Design the flexing wall of a short vacuum hose, 1,000 a year. It joins two rigid 304 necks of 100 mm bore, gas-tight. Taking the first neck's inner shoulder as zero, the second's is at 199 mm, and the mouths are at 9.5 and 189.5 mm. Each neck has a seat 100.5 mm across that widens to 101.1 mm over the last 3 mm before its shoulder, with a 0.2 mm radius in the corner there. The ends move 10 mm closer or further apart, with 400 N at most, or tilt 15 degrees each way 5,000 times, or bend once to 40 degrees. Inside there is high vacuum, or by fault 1.3 bar above the outside air, with both ends held; it is baked at 150 °C. Keep 90 mm of clear bore, and let it pass through a 150 mm hole.

Overpressure wants a stiff wall, and the 400 N limit a soft one. One ply of 0.25 mm 304, in 20 U-shaped convolutions 9 mm deep at 8.75 mm pitch, meets both on paper. At an estimated 520 N/mm each, they need 520 / 20 × 10 = 260 N for 10 mm. The squirm limit when straight is 0.34 π × 520 / (20² × 8.75) = 0.16 MPa, or 1.6 bar. A 0.20 mm wall would halve that. Bent 15 degrees, the hose has little margin left, and at 40 degrees none, so it needs support sideways.

Crests are 118 mm outside and 3.75 mm apart; a 40 degree bend closes them by 2.1 mm.

Seam-welded tube is hydroformed in split dies, which suits one wall thickness and round crests and roots. The ends are rolled down into cuffs 12 mm long, which keep the weld out of the flexing wall. Once in place, they are rolled out against the seats, and their last 3 mm flare by 0.3 mm a side to fill the widened part.

The model, in build123d:

```python
"""Bellows. First crest on z = PITCH, first neck's shoulder on z = CUFF_END, which is -7.625; the cuffs as they lie in the necks, flared."""

from build123d import *

BORE = 100
FLARE = 0.3  # the seat is undercut, so that the cuff reaches its shoulder and is locked there
FLARE_L = 3
FLARE_CORNER = 0.2
BELLOWS_D = 118
FOLDS = 20
PITCH = 8.75
CREST_R = 2.5
PLY = 0.25  # stiff enough, when straight, not to squirm at 1.3 bar
CUFF_L = 12  # keeps the weld out of the flexing wall
ROOT_R = PITCH / 2 - CREST_R + PLY
CUT_L = (FOLDS + 1) * PITCH  # the bellows as cut, with half a convolution for each cuff
CUFF_END = PITCH / 2 - CUFF_L
SEAT_D = BORE + 2 * PLY  # centres and backs the cuff
FLARE_D = SEAT_D + 2 * FLARE


def circles(part, *places):
    """The round edges at these (diameter, height)."""
    return [edge for edge in part.edges().filter_by(GeomType.CIRCLE)
            if any(abs(2 * edge.radius - d) + abs(edge.arc_center.Z - z) < 0.01 for d, z in places)]


with BuildSketch() as fold:
    with BuildLine():
        root = CenterArc((BORE / 2 + ROOT_R, -PITCH / 2), ROOT_R, 180, -90)
        crest = CenterArc((BELLOWS_D / 2 - CREST_R, 0), CREST_R - PLY, -90, 90)
        Line(root @ 1, crest @ 0)
        offset(amount=PLY, side=Side.RIGHT)
    make_face()
    mirror(about=Plane.XZ)
straight = CUFF_L - FLARE_L
with BuildPart() as bellows:
    with BuildSketch(Plane.XZ.shift_origin((0, 0, CUT_L / 2))):
        with Locations((BORE / 2, FOLDS * PITCH / 2)):
            Polygon((0, 0), (PLY, 0), (PLY, straight), (PLY + FLARE, CUFF_L), (FLARE, CUFF_L), (0, straight), align=None)
        mirror(about=Plane.XZ)
        with GridLocations(0, PITCH, 1, FOLDS):
            add(fold.sketch)
    revolve(axis=Axis.Z)
    chamfer(circles(bellows, (FLARE_D, CUFF_END), (FLARE_D, CUT_L - CUFF_END)), FLARE_CORNER / 2)

result = bellows.part
```
